- Horizontal tail with elevator for an airplane of 300 g at most.
- Datum: the fixing sleeve's axis, on the chord plane and the centre line.
- The sleeve is upright, 6 mm across, and passes right through.
- The body holds the tail in a closed slot that follows its middle section. The body is about 40 mm wide at the front of the slot and ends 50 mm behind the datum. From 32 mm behind the datum it is cut away above and below the tail, so that the elevator can swing. The tail is pushed in sideways.
- Area: 0.018 m² or more; span at most 320 mm.
- A pushrod runs 25 mm right of centre. Its pin stands 40.5 mm behind the datum and 18.2 mm up, on a horn with a foot of 6 x 11 x 1 mm and a tab 8 mm long, 4.6 mm deep and 1.4 mm thick. The foot's underside lies 15.6 mm below the pin, and foot and tab are centred 2.2 mm behind it.
- The elevator turns up to 22 degrees each way.
- Air load at 25 m/s: 4.8 N in all.
- 10,000 a year, outdoors from -10 °C.

Mass at the tail costs balance, so I mould tail and elevator as one piece of expanded polypropylene foam. The span is 300 mm and the chord tapers from 80 to 57 mm, which gives 0.021 m². The middle is the thickest section, so either tip passes through the slot.

Foam alone would bend too far. Outside the body each half carries about 2.1 N at 63 mm. A groove underneath takes a 3 x 1 mm carbon strip, 240 mm long, which sees 132 / 1.5 = 88 MPa.

The elevator is 238 mm long and hangs on a web of the foam itself, 1 mm thick and 3 mm long between two V grooves. At 22 degrees it strains by about 6%. Slits of 1.8 mm free its ends. Because the horn sits to one side, a second groove takes a 1.5 mm rod that stiffens the elevator across its middle. The sleeve's hole has 0.2 mm of play.

CAD program (build123d, mm):

```python
"""Tailplane. X runs toward the left tip, Y aft, Z up. The origin lies on the hinge line, 34 mm behind the sleeve's axis.
The places along Y in TAIL_ROWS, TAIL_TE, ELEVATOR_Y, TAIL_STRIP_Y, JOINER_Y and TAIL_SCREW_Y count from the airplane's nose."""

import math
from bisect import bisect
from build123d import *

GLUE = 0.1
EDGE = 3  # trailing edges are thick enough for the beads to fill them
AILERON_CHORD = 35
SLIT = 1.8
WEB, GROOVE_ROOT, GROOVE_ANGLE = 1, 3, 8  # the foam hinge: the closing mould squeezes the web dense, and full throw strains it by 6 %
STRIP_W = 1
PLAY = 0.2
DRAFT = 1
ELEVATOR_Y = 488
ELEVATOR_L = 238
TAIL_TE = 514
TAIL_ROWS = [(0, 434, TAIL_TE, 4.6, 4.6, 0), (18, 434, TAIL_TE, 4.6, 4.6, 0), (40, 437.5, TAIL_TE, 4.5, 4.5, 0), (150, 457, TAIL_TE, 3.6, 3.6, 0)]
TAIL_STATIONS = [0, 12, 24, 40, 62, 86, 106, 121]
TAIL_TIP = (19, 17, 3)
TAIL_STRIP_L, TAIL_STRIP_Y, JOINER_D, JOINER_L, JOINER_Y = 240, 470, 1.5, 130, 505
ELEVATOR_ROD_X = -25
ELEVATOR_HORN_Z = 2.6
TAIL_SCREW_Y = 454
TAIL_SLEEVE_D = 6
HORN_T = 1.4
HORN_Y = 6.5
HORN_FOOT, HORN_FOOT_Y, HORN_TAB = (6, 11, 1), 2.2, (8, 4.6)


def tan(degrees):
    return math.tan(math.radians(degrees))


def between(rows, at):
    """The row at that station, on curves that pass through the rows and never overshoot them."""
    rates = [[(v - u) / (b[0] - a[0]) for u, v in zip(a, b)] for a, b in zip(rows, rows[1:])]
    slopes = [rates[0], *([2 * p * q / (p + q) if p * q > 0 else 0 for p, q in zip(a, b)] for a, b in zip(rates, rates[1:])), rates[-1]]
    k = min(max(bisect([r[0] for r in rows], at) - 1, 0), len(rows) - 2)
    h = rows[k + 1][0] - rows[k][0]
    t = (at - rows[k][0]) / h
    return [(1 + 2 * t) * (1 - t) ** 2 * a + t * (1 - t) ** 2 * h * p + t * t * (3 - 2 * t) * b + t * t * (t - 1) * h * q
            for a, b, p, q in zip(rows[k], rows[k + 1], slopes[k], slopes[k + 1])]


def closed_spline(points, corners=()):
    """A smooth curve through the points, closed by straight lines through the corners."""
    back = [points[-1], *corners, points[0]]
    curve = Edge.make_spline([Vector(p) for p in points], parameters=list(range(len(points))))
    return Wire([curve, *(Edge.make_line(a, b) for a, b in zip(back, back[1:]))])


def prism(plane, outline, length, taper=0):
    """A polygon on the plane, extruded along the plane's normal."""
    face = plane * Face(Wire.make_polygon(outline))
    if face.normal_at().dot(plane.z_dir) < 0:
        face = plane * Face(Wire.make_polygon(outline[::-1]))
    return Solid.extrude_taper(face, plane.z_dir * length, taper) if taper else Solid.extrude(face, plane.z_dir * length)


def block(x0, x1, y0, y1, z0, z1):
    return Solid.make_box(x1 - x0, y1 - y0, z1 - z0, Plane((x0, y0, z0)))


def thickness_share(u):
    """The NACA four-digit thickness at that share of the chord; 1 at its greatest."""
    return 10 * (0.2969 * math.sqrt(u) - 0.126 * u - 0.3516 * u ** 2 + 0.2843 * u ** 3 - 0.1036 * u ** 4)


def airfoil(row, reach=1, grow=0):
    """Points (y, z) from the upper trailing edge round the nose to the lower one."""
    _, front, rear, above, below, fairing = row
    points = []
    for k in range(-14, 15):
        u = reach * (1 - math.cos(k * math.pi / 14 * 0.8)) / (1 - math.cos(math.pi * 0.8))
        height = thickness_share(u)
        if k < 0 and u > 0.3:
            height += fairing * max(1 - ((u - 0.3) / 0.7) ** 9 - 0.17 * (u - 0.3) - height, 0)
        points.append((front + u * (rear - front), above * height + u * EDGE / 2 if k < 0 else -below * height - u * EDGE / 2))
    if not grow:
        return points
    ways = [Vector(b[0] - a[0], b[1] - a[1]).normalized() for a, b in zip([points[0], *points], [*points[1:], points[-1]])]
    return [(y + grow * w.Y, z - grow * w.X) for (y, z), w in zip(points, ways)]


def panel_rows(rows, stations, tip):
    """The rows of a flying surface at its stations and round its tip."""
    width, nose, tail = tip
    laid = [between(rows, x) for x in stations]
    for angle in map(math.radians, (0, 17, 32, 46, 58, 69, 78, 85)):
        x, front, rear, above, below, _ = between(rows, rows[-1][0] - width * (1 - math.sin(angle)))
        drawn, thin = 1 - math.cos(angle), math.cos(angle) ** 0.55
        laid.append((x, front + nose * drawn, rear - tail * drawn ** 2, above * thin, below * thin, 0))
    return laid


def panel(rows):
    return Solid.make_loft([closed_spline([(row[0], y, z) for y, z in airfoil(row)]) for row in rows])


def hinge_grooves(x0, x1, web=WEB):
    """The two V grooves that leave a foam hinge along X at y = z = 0."""
    depth = 12
    mouth = GROOVE_ROOT / 2 + depth * tan(GROOVE_ANGLE)
    vee = [(-GROOVE_ROOT / 2, web / 2), (GROOVE_ROOT / 2, web / 2), (mouth, web / 2 + depth), (-mouth, web / 2 + depth)]
    return [prism(Plane.YZ.offset(x0), [(y, way * z) for y, z in vee], x1 - x0) for way in (1, -1)]


def surface_cuts(length):
    """What frees a control surface of that length: the hinge grooves and a slit at each end."""
    slits = [block(x - SLIT / 2, x + SLIT / 2, -GROOVE_ROOT / 2 - 0.6, AILERON_CHORD + 10, -12, 12) for x in (-length / 2, length / 2)]
    return [*hinge_grooves(-(length + SLIT) / 2, (length + SLIT) / 2), *slits]


def horn_seat(x, z):
    """The recess for a horn's foot and the slot for its tab, behind a hinge line at y = 0."""
    y, (width, length, _) = HORN_Y + HORN_FOOT_Y, HORN_FOOT
    return [block(x - width / 2 - GLUE, x + width / 2 + GLUE, y - length / 2 - GLUE, y + length / 2 + GLUE, z, z + 8),
            block(x - HORN_T / 2 - GLUE, x + HORN_T / 2 + GLUE, y - HORN_TAB[0] / 2 - GLUE, y + HORN_TAB[0] / 2 + GLUE, -8, z + 1)]


def under_groove(start, length, width, top, sweep=0):
    """A groove in an underside, open downward, that runs from start (x, y) toward +X, turned by the sweep."""
    flare = width / 2 + (top + 9) * tan(DRAFT)
    return Pos(*start) * Rot(0, 0, sweep) * prism(Plane.YZ, [(-flare, -9), (flare, -9), (width / 2, top), (-width / 2, top)], length)


def round_groove(x0, x1, y, z, d):
    """A groove in an underside with a round floor for a rod or tube."""
    with BuildPart() as groove:
        with BuildSketch(Plane.YZ.offset(x0)):
            with Locations((y, z - 6)):
                SlotCenterToCenter(12, d + GLUE, rotation=90)
        extrude(amount=x1 - x0)
    return groove.part


TAIL_STRIP_TOP, JOINER_Z = -0.2, -1.1


def tailplane_grooves():
    return [under_groove((-TAIL_STRIP_L / 2 - 1, TAIL_STRIP_Y - ELEVATOR_Y), TAIL_STRIP_L + 2, STRIP_W + GLUE, TAIL_STRIP_TOP),
            round_groove(-JOINER_L / 2 - 1, JOINER_L / 2 + 1, JOINER_Y - ELEVATOR_Y, JOINER_Z, JOINER_D)]


with BuildPart() as tail:
    with Locations((0, -ELEVATOR_Y)):
        add(panel(panel_rows(TAIL_ROWS, TAIL_STATIONS, TAIL_TIP)))
    mirror(about=Plane.YZ)
    add(surface_cuts(ELEVATOR_L), mode=Mode.SUBTRACT)
    add(horn_seat(ELEVATOR_ROD_X, ELEVATOR_HORN_Z), mode=Mode.SUBTRACT)
    add(tailplane_grooves(), mode=Mode.SUBTRACT)
    with Locations((0, TAIL_SCREW_Y - ELEVATOR_Y)):
        Cylinder((TAIL_SLEEVE_D + PLAY) / 2, 20, mode=Mode.SUBTRACT)

result = tail.part
```
